At the front of each rubber track an idler wheel turns on a fixed axle, which stands out from a sliding tensioner plate. Distances run outwards from the plate's outer face.

- The plate is 20 mm thick with a 40.4 mm hole. It slides on the hull's side, so nothing may stand out at its back.
- The wheel has two 6205 bearings (25 mm bore, 15 mm wide) at 74 to 89 and 151 to 166 mm. The outer rings turn.
- A sleeve fills the space between the inner rings, and a spacer runs from 166 to 188.
- A 10 mm end cap clamps this stack with one M12 × 30 countersunk screw.
- Reversing at peak torque, the track pulls on the wheel with 8.4 kN at 120 mm.
- Mud and water; 120 needed a year.

This is a cantilever, thickest at its root. I turn it from 42CrMo4. A 40 mm spigot enters the plate and stops 4 mm short of its back, which leaves a recess for a weld that doesn't touch the hull. 42CrMo4 hardens and can crack beside a cold weld, so axle and plate are preheated to about 250 °C, welded with a low-hydrogen filler and left to cool slowly. A 48 mm shoulder seats on the front face.

At the root the 40 mm spigot sees 8,400 × 120 / 6,280 mm³ = 160 MPa. The weakest section is where the bearing seat begins, at 74 mm: 8,400 × 46 / 1,530 mm³ = 253 MPa. That is why it isn't mild steel.

A 32 mm collar backs the first inner ring. The seat is 24.98 mm, so the rings slide on, which suits a load that stands still on them. The end stops at 187.5 mm, so the cap clamps the spacer and not the axle. The M12 thread is 24 mm deep.

The model, in CadQuery:

```python
"""Idler axle. z runs outwards from the middle of the hull, so the plate's outer face is at z = 250."""

import cadquery as cq

PITCHES = {3: 0.5, 4: 0.7, 5: 0.8, 6: 1, 8: 1.25, 10: 1.5, 12: 1.75, 16: 2}  # ISO 261 coarse
SLIDING_SHAFT = {"6205": 25 - 0.02}  # g6
HULL_HALF = 230
CAP_Y = 438
AXLE_END = CAP_Y - 0.5
BEARING_Y = (324, 401)  # inner faces of each wheel's two 6205 bearings
SLIDER_T = 20


def turned(d, start, end, chamfered, edge=0.5):
    """A cylinder about z from start to end, with the edges of the chamfered end faces broken."""
    return (
        cq.Workplane("XY", origin=(0, 0, start))
        .circle(d / 2)
        .extrude(end - start)
        .faces(chamfered)
        .edges()
        .chamfer(edge)
    )


def tapped(body, z, size, depth):
    """Blind tapped hole down from z, drilled three pitches deeper."""
    core = round(size - PITCHES[size] + 0.001, 1)
    core_depth = depth + 3 * PITCHES[size]
    tool = (
        cq.Workplane("XZ", origin=(0, 0, z))
        .polyline([
            (0, 0),
            (size / 2, 0),
            (size / 2, -depth),
            (core / 2, -depth),
            (core / 2, -core_depth),
            (0, -core_depth - 0.3 * core),
        ])
        .close()
        .revolve(360, (0, 0), (0, 1))
    )
    return body.cut(tool)


def make_idler_axle():
    axle = (
        turned(40, HULL_HALF + 4, HULL_HALF + SLIDER_T, "<Z")
        .union(turned(48, HULL_HALF + SLIDER_T, BEARING_Y[0] - 8, "<Z or >Z"))
        .union(turned(32, BEARING_Y[0] - 8, BEARING_Y[0], ">Z"))
        .union(turned(SLIDING_SHAFT["6205"], BEARING_Y[0], AXLE_END, ">Z"))
    )
    return tapped(axle, AXLE_END, 12, 24)


result = make_idler_axle()
```
